- Turns the hollow shaft that bends a robot's wrist.
- Datum: the front face of the shaft's rear bearing, forwards positive.
- Bearing: 30 x 47 x 9. Its inner ring is 35.4 mm across at the face; the outer ring lies flush with the housing's floor and stands still.
- Shaft: 30 mm, with a shoulder at +18 mm, and a keyseat for an 8 x 7 x 16 key centred at +9.
- Pinion: module 2, 19 teeth, 20° pressure angle, 85 mm from the axis, teeth from +2 to +20 mm.
- Screw heads of another gear pass from +27 mm on.
- Torque: 67 N m at peak, reversing. Speed up to 1,300 rpm, in oil.
- The gear must keep its place along the shaft without adjustment.
- 1,500 a year.

The gear fills the 18 mm between bearing and shoulder exactly, so it needs no spacer or screw to keep its place. The toothed rim takes the front 14 mm, inside the pinion's width by 2 mm at each end. A short hub takes the other 4.

That hub is stepped. Its last millimetre is only 36 mm across and touches the inner ring alone; the 48 mm part behind it stays 1 mm clear of the still outer ring and the floor.

At 85 mm from a 19-tooth pinion of module 2, the gear has 66 teeth. The key carries 67 N m/0.015 m = 4.5 kN on its 8 mm of straight flank, about 185 MPa. The bore is ground 0.03 mm under 30 for a press fit, so the key does not hammer when the drive reverses. The steel is 16MnCr5: broached and hobbed soft, then case-hardened for wear.

CAD program (CadQuery, mm):

```python
"""A5 gear. Z points forwards; Z = 0 is the back of the toothed rim, 4 mm in front of the bearing's face."""

from math import acos, cos, hypot, pi, radians, sin, tan
import cadquery as cq

LEAD = 0.5
PRESS = 0.03
KEY = (8, 7, 4, 3.3)  # DIN 6885: b, h, t1, t2

PRESSURE_ANGLE, BACKLASH = radians(20), 0.12


def tooth_gap(module, teeth, backlash=BACKLASH):
    """The gap between two involute teeth, centred on X."""
    pitch_r = module * teeth / 2
    base_r, root_r = pitch_r * cos(PRESSURE_ANGLE), pitch_r - 1.25 * module
    form_r = hypot(base_r, pitch_r * sin(PRESSURE_ANGLE) - module / sin(PRESSURE_ANGLE))
    flank = []
    for r in (form_r, pitch_r, pitch_r + 1.1 * module):
        roll = acos(base_r / r)
        angle = (pi * module / 2 + backlash) / (2 * pitch_r) + tan(roll) - roll - tan(PRESSURE_ANGLE) + PRESSURE_ANGLE
        flank.append((r * cos(angle), r * sin(angle)))
    root = (0.78 * root_r + 0.22 * flank[0][0], 0.75 * flank[0][1])
    low_root, *low_flank = [(x, -y) for x, y in (root, *flank)]
    return (
        cq.Workplane("XY")
        .moveTo(root_r, 0)
        .threePointArc(root, flank[0])
        .threePointArc(flank[1], flank[2])
        .lineTo(pitch_r + 1.5 * module, 0)
        .lineTo(*low_flank[2])
        .threePointArc(low_flank[1], low_flank[0])
        .threePointArc(low_root, (root_r, 0))
        .close()
    )


MODULE, TEETH, Z0, Z1 = 2, 66, 0, 14
TIP_R = MODULE * (TEETH + 2) / 2
A5_GEAR_R = (30 - PRESS) / 2
A5_GEAR_BLANK = [
    (A5_GEAR_R, -4 + LEAD),
    (A5_GEAR_R + LEAD, -4),
    (18, -4),
    (18, -3),
    (24, -3),
    (24, Z0),
    (TIP_R, Z0),
    (TIP_R, Z1),
    (A5_GEAR_R + LEAD, Z1),
    (A5_GEAR_R, Z1 - LEAD),
]

blank = cq.Workplane("XZ").polyline(A5_GEAR_BLANK).close().revolve(360, (0, 0, 0), (0, 1, 0))

gap = tooth_gap(MODULE, TEETH).extrude(Z1 - Z0).val()
gaps = (
    cq.Workplane("XY")
    .polarArray(0, 180 / TEETH, 360, TEETH)
    .eachpoint(lambda loc: gap.moved(loc))
)

keyway = (
    cq.Workplane("XY", origin=(0, 0, -4))
    .box(30 / 2 + KEY[3], KEY[0], Z1 + 4, centered=(False, True, False))
)

result = blank.cut(gaps).cut(keyway)
```
